Two of these hold up a connector panel over a motor in a robot's outer arm, one on each side; draw the one on the +y side. With two in every robot, that makes 3,000 a year.

The motor's axis is x = y = 0, and the arm's deck is z = 0. The deck has M5 threads at (±18, 63.5), and the screws are driven from straight above. The panel's underside is at z = 191. It is held by M4 screws from above at (±18, 36.5), and nobody can reach a nut beneath them. The motor is 80 mm square. A conduit nut 56 mm across hangs under the panel on the axis. The cover's inside is at y = 71 or more beside the deck.

Pushing plugs into the panel loads each leg with about 50 N downward. Another support takes the sideways forces. Dry, under a cover.

The two screw rows are 27 mm apart in y, with the motor on one side and the cover on the other. A Z-shaped strip of 2 mm galvanised sheet joins them with two bends. It is hidden, so it needs no paint.

The upright stands at y = 47, which leaves 6 mm to the motor. The foot turns outward and the top lip inward, so nothing covers the foot screws and a key drops straight onto them.

The lip ends at y = 29, just 1 mm clear of the conduit nut. That still leaves room for two 5.4 mm holes, drilled for clinch nuts. The fitter then needs no hand under the panel.

A width of 56 mm holds both screws of each row. The panel load sits 10.5 mm off the upright and bends it with 50 × 10.5 / (56 × 2² / 6) = 14 MPa, so 2 mm sheet is ample.

CAD program (build123d, mm):

```python
"""Panel leg.

Here x is the brief's y, and y is the brief's -x. The motor's axis is at x = y = 0, and the deck at z = 570.
"""

from collections import namedtuple
from build123d import *

UP = (0, 0, 1)
CENTRE = [(0, 0)]
PITCH = {3: 0.5, 4: 0.7, 5: 0.8, 6: 1.0, 8: 1.25, 16: 1.5}  # ISO 261 coarse; M16 is fine
TAP_DRILL = {3: 2.5, 4: 3.3, 5: 4.2, 6: 5.0, 8: 6.8, 16: 14.5}
CLEAR = {3: 3.4, 4: 4.5, 5: 5.5, 6: 6.6, 8: 9.0}  # ISO 273 medium
CLINCH = {3: 4.2, 4: 5.4}  # holes for self-clinching nuts and standoffs
LEAD_IN = 0.5


def pair(*points):
    """Each point and its twin across the middle plane."""
    return [(x, side * y) for x, y in points for side in (1, -1)]


def corners(x, y, about=0):
    return pair((about + x, y), (about - x, y))


def level(z, out=UP):
    return Plane((0, 0, z), x_dir=(1, 0, 0), z_dir=out)


Holes = namedtuple("Holes", "kind d depth face at")
PANEL_T = 2
COVER_Z = 766
DECK_Z = 570
FRAME_FEET = corners(18, 63.5)
COVER_WALL = 3
PANEL_Z = COVER_Z - COVER_WALL
PANEL_SCREWS = corners(18, 36.5)
FRAME_HALF, FRAME_SPAN, FRAME_TOE, FRAME_LIP = 28, 47, 69.5, 29
ADD = Mode.ADD
CUT = Mode.SUBTRACT
STANDING = (Align.CENTER, Align.CENTER, Align.MIN)


def polygon(points):
    """A sketch through corners (x, y) or (x, y, radius)."""
    if sum(a[0] * b[1] - a[1] * b[0] for a, b in zip(points, [*points[1:], points[0]])) < 0:
        points = points[::-1]
    with BuildSketch() as sketch:
        Polygon(*(p[:2] for p in points), align=None)
        for x, y, radius in (p for p in points if len(p) == 3):
            fillet(sketch.vertices().sort_by_distance((x, y, 0))[0], radius)
    return sketch.sketch


def prism(sketch, start, end, mode=ADD, plane=Plane.XY):
    return extrude(plane.offset(start) * sketch, amount=end - start, dir=plane.z_dir, mode=mode)


def rod(d, start, end, at=CENTRE, mode=ADD, plane=Plane.XY, end_d=None):
    with Locations(*(plane.location * Pos(x, y, start) for x, y in at)):
        if end_d:
            Cone(d / 2, end_d / 2, end - start, align=STANDING, mode=mode)
        else:
            Cylinder(d / 2, end - start, align=STANDING, mode=mode)


def cut_holes(groups):
    for kind, d, depth, face, at in groups:
        rod(d, -depth, 0, at, CUT, face)
        if kind == "tap":
            rod(TAP_DRILL[d], -depth - 2 * PITCH[d], -depth, at, CUT, face)
        if kind == "ream":
            rod(d - 0.2, -depth - 1, -depth, at, CUT, face)
        if kind.startswith(("seat", "ream")):
            rod(d, -LEAD_IN, 0, at, CUT, face, d + 2 * LEAD_IN)
        if kind == "mouth":
            rod(d, -depth, 0, at, CUT, face, d + 2 * depth)


def folded(path, t, half):
    """Sheet of thickness t along the middle line path (x, z), bent at an inner radius of t."""
    points = [Vector(p) for p in path]
    ways = [(b - a).normalized() for a, b in zip(points, points[1:])]
    sides = {1: [], -1: []}
    for k, point in enumerate(points):
        a, b = ways[max(k - 1, 0)], ways[min(k, len(ways) - 1)]
        mitre, turn = Vector(-a.Y - b.Y, a.X + b.X) / (1 + a.dot(b)), a.cross(b).Z
        for side, line in sides.items():
            p = point + mitre * (side * t / 2)
            line.append((p.X, p.Y, t if turn * side > 0 else 2 * t) if abs(turn) > 0.01 else (p.X, p.Y))
    return prism(polygon(sides[1] + sides[-1][::-1]), -half, half, plane=Plane.XZ)


SHEET_FOOT_Z, SHEET_TOP_Z = DECK_Z + PANEL_T / 2, PANEL_Z - PANEL_T / 2
LEG_PATH = [(FRAME_TOE, SHEET_FOOT_Z), (FRAME_SPAN, SHEET_FOOT_Z), (FRAME_SPAN, SHEET_TOP_Z - PANEL_T), (FRAME_LIP, SHEET_TOP_Z - PANEL_T)]
LEG_HOLES = [Holes("drill", CLINCH[4], PANEL_T, level(PANEL_Z - PANEL_T), [(y, x) for x, y in PANEL_SCREWS if y > 0])]

with BuildPart() as leg:
    folded(LEG_PATH, PANEL_T, FRAME_HALF)
    rod(CLEAR[5], DECK_Z, DECK_Z + PANEL_T, [(y, x) for x, y in FRAME_FEET if y > 0], CUT)
    cut_holes(LEG_HOLES)

result = leg.part
```
